Please design the block that aims eight light beams down into a column of microplate wells. One per reader, 1,200 a year.

Datum: the middle of the beam row on top of the chamber's roof; y along the row, z up.
- Beams: 9 mm pitch, y ±4.5 to ±31.5. The well floors are 30 mm below the roof; wells are 6.6 mm wide.
- Each beam: a 0.5 mm fibre core in a 6 x 8 mm ferrule, and a silica lens 5 mm across, 2.2 mm thick, f 7.5 mm.
- A 6 x 6 x 68 mm splitter bar, centred at z 8, turns part of each beam toward +x.
- A detector board with a 0.5 mm mask lies against the face at x 10. Its diodes, 2 mm high, lie within 78 x 12 mm round z 8; its M3 holes are at y ±41.5, z 17.
- Roof: M3 holes at y ±41.5, and 3.1 mm dowel holes at x -6.5 beside them.
- A flat plate, screwed down at y ±41.5, holds the ferrules from above.

Stray light must not reach the diodes.

Eight fibres, lenses and diodes must share one pitch, so all eight bores are drilled in one set-up in a single 20 x 92 x 31 mm bar of 6061-T6. Black anodising cuts stray reflections.

Each bore steps down from the top: 6.05 mm for the ferrule, 8 mm deep, then 5.1 mm for the lens, 17 mm deep, then a 2 mm stop. The ferrule ends flush with the top, where a flat plate can hold it. The fibre's end stands 8.46 mm from the lens's principal plane, so its image lies 7.5 x 8.46 / 0.96 = 66 mm below, 3.9 mm across. At the well's floor, 44 mm below the lens, the spot is 2 + 1.9 x 44 / 66 = 3.3 mm, well inside 6.6 mm.

The splitter lies in a 6.4 mm slot open toward the detectors, which leaves 0.2 mm above and below it for silicone. A 2 mm deep recess takes the diodes. Two dowels fix the bar's position, so the screws only clamp.

The model, in FreeCAD:

```python
"""Lens bar. Each bore holds a fibre's end over a lens and a stop; the splitter lies in the slot, facing the reference detectors."""

import FreeCAD as App
import Part
from FreeCAD import Vector

WELL_PITCH = 9
BAR = (20, 92, 31)
BAR_SCREWS_Y = (-41.5, 41.5)
DOWEL_X = -6.5
SPLITTER = 6
SPLITTER_Z = 8
LENS = (5, 2.2, 1.1)
FERRULE_D = 6
FERRULE_L = 8
LENS_DEPTH, BEAM_STOP, BEAM_D = 17, 2, 4
DETECTOR_HOLES = [(-41.5, 9), (41.5, 9)]
DIODE_ROOM = (78, 12)
DIODE_DEPTH = 2
PITCH = {2.5: 0.45, 3: 0.5, 4: 0.7, 5: 0.8, 6: 1}
DOWEL_TIGHT = 2.98
DOWEL_DEPTH = 7
X = Vector(1, 0, 0)
Z = Vector(0, 0, 1)


def seat(point, out=Z):
    """A place on a face, with its z pointing out of the face."""
    return App.Placement(Vector(*point), App.Rotation(Z, out))


def level(points, z, out=Z):
    return [seat((x, y, z), out) for x, y in points]


CHANNELS = [(k - 3.5) * WELL_PITCH for k in range(8)]


def disc(d, z0, z1, points):
    return [Part.makeCylinder(d / 2, z1 - z0, Vector(x, y, z0)) for x, y in points]


def drill(part, places, d, depth):
    hole = Part.makeCylinder(d / 2, depth, Vector(0, 0, -depth))
    return part.cut([hole.transformed(place.toMatrix()) for place in places])


def tap(part, places, d, depth):
    """Blind threads, drilled four pitches deeper."""
    part = drill(part, places, d, depth)
    return drill(part, places, d - PITCH[d], depth + 4 * PITCH[d])


def prism(size, z, height, r):
    """A rounded rectangle at z, extruded."""
    box = Part.makeBox(size[0], size[1], height, Vector(-size[0] / 2, -size[1] / 2, z))
    return box.makeFillet(r, [e for e in box.Edges if e.BoundBox.ZLength > height / 2])


def slot(x, z, centres, width, depth):
    a, r = centres / 2, width / 2
    outline = Part.Wire([
        Part.LineSegment(Vector(x, -a, z - r), Vector(x, a, z - r)).toShape(),
        Part.Arc(Vector(x, a, z - r), Vector(x, a + r, z), Vector(x, a, z + r)).toShape(),
        Part.LineSegment(Vector(x, a, z + r), Vector(x, -a, z + r)).toShape(),
        Part.Arc(Vector(x, -a, z + r), Vector(x, -a - r, z), Vector(x, -a, z - r)).toShape(),
    ])
    return Part.Face(outline).extrude(X * depth)


def fibre_seats(part, places, lens_depth):
    """A ferrule stands on the upper step, a lens lies convex side down on the lower one."""
    part = drill(part, places, FERRULE_D + 0.05, FERRULE_L)
    return drill(part, places, LENS[0] + 0.1, lens_depth)


beams, ends = [(0, y) for y in CHANNELS], [(0, y) for y in BAR_SCREWS_Y]
part = prism(BAR[:2], 0, BAR[2], 1)
part = fibre_seats(part, level(beams, BAR[2]), LENS_DEPTH)
part = part.cut(disc(BEAM_STOP, SPLITTER_Z, BAR[2], beams))
part = part.cut(disc(BEAM_D, 0, SPLITTER_Z, beams))
part = part.cut(slot(-SPLITTER / 2, SPLITTER_Z, 68, SPLITTER + 0.4, BAR[0]))

# The room's length lies along y and its depth along x
side = App.Placement(Vector(0, 0, SPLITTER_Z), App.Rotation(Vector(1, 1, 1), 120))
diode_room = prism(DIODE_ROOM, BAR[0] / 2 - DIODE_DEPTH, DIODE_DEPTH, 4.1)
part = part.cut(diode_room.transformed(side.toMatrix()))

part = tap(part, level(ends, 0, -Z) + level(ends, BAR[2]), 3, 6)
part = tap(part, [seat((BAR[0] / 2, y, SPLITTER_Z + z), X) for y, z in DETECTOR_HOLES], 3, 7)
part = drill(part, level([(DOWEL_X, y) for y in BAR_SCREWS_Y], 0, -Z), DOWEL_TIGHT, DOWEL_DEPTH)

result = part.removeSplitter()
Part.show(result)
```
